An electrical junction box on a machine base needs an end wall through which its cables enter.

Datum: middle of the wall's bottom edge.

- The box body is a U of 2 mm steel sheet, 300 mm wide and 200 mm high outside, with 4 mm outside bend radii. The wall closes one end and is welded on.
- Two lid supports, 30 mm wide and 8 mm thick, are welded inside it, 70 mm to each side, with their tops at 202 mm.
- Six 6 mm cables in M12 × 1.5 screened glands, 15 mm across flats.
- Two 13 mm cables in M20 × 1.5 screened glands, 24 mm across flats.
- One M5 earth screw inside.
- A circuit board with plugs fills the space up to 34 mm high within 80 mm of the middle.
- Screens must contact bare steel. Dry hall.
- Ten a year.

The glands decide the thickness. Cut in 5 mm S235, an M12 × 1.5 or M20 × 1.5 thread has just over three turns, so no lock nuts are needed inside. The 2 mm sheet of the body would hold little more than one. S235 also welds to the body and gives the screens their earth contact.

The outline is laser-cut to the body's outside, 300 × 200 mm, with 4 mm radii at the two lower corners. The holes are drilled and tapped in a jig.

Six M12 holes stand in two rows, 75 and 110 mm up, at −50, 10 and 70 mm. The two M20 holes are at −110 mm, 70 and 105 mm up. The 35 mm spacing leaves 7 mm between the corners of the large glands, and all glands clear the board's plugs. The M5 earth thread sits below the large glands, 35 mm up and beside the board.

The part in CadQuery (millimetres):

```python
"""Trunk plate."""

import cadquery as cq

BOX, BOX_T, BOX_END_T = (400, 300, 200), 2, 5
GLAND_YS, GLAND_ZS = (-50, 10, 70), (110, 75)  # the M12 holes: across, and up
TRUNK_Y, TRUNK_ZS = -110, (105, 70)
EARTH_Z = 35

result = (
    cq.Workplane("XY")
    .box(BOX[1], BOX[2], BOX_END_T, centered=(True, False, False))
    .edges("|Z")
    .edges("<Y")
    .fillet(2 * BOX_T)
    .faces(">Z")
    .workplane(origin=(0, 0, BOX_END_T))
    .pushPoints([(y, z) for y in GLAND_YS for z in GLAND_ZS])
    .hole(12)
    .pushPoints([(TRUNK_Y, z) for z in TRUNK_ZS])
    .hole(20)
    .pushPoints([(TRUNK_Y, EARTH_Z)])
    .hole(5)
)
```
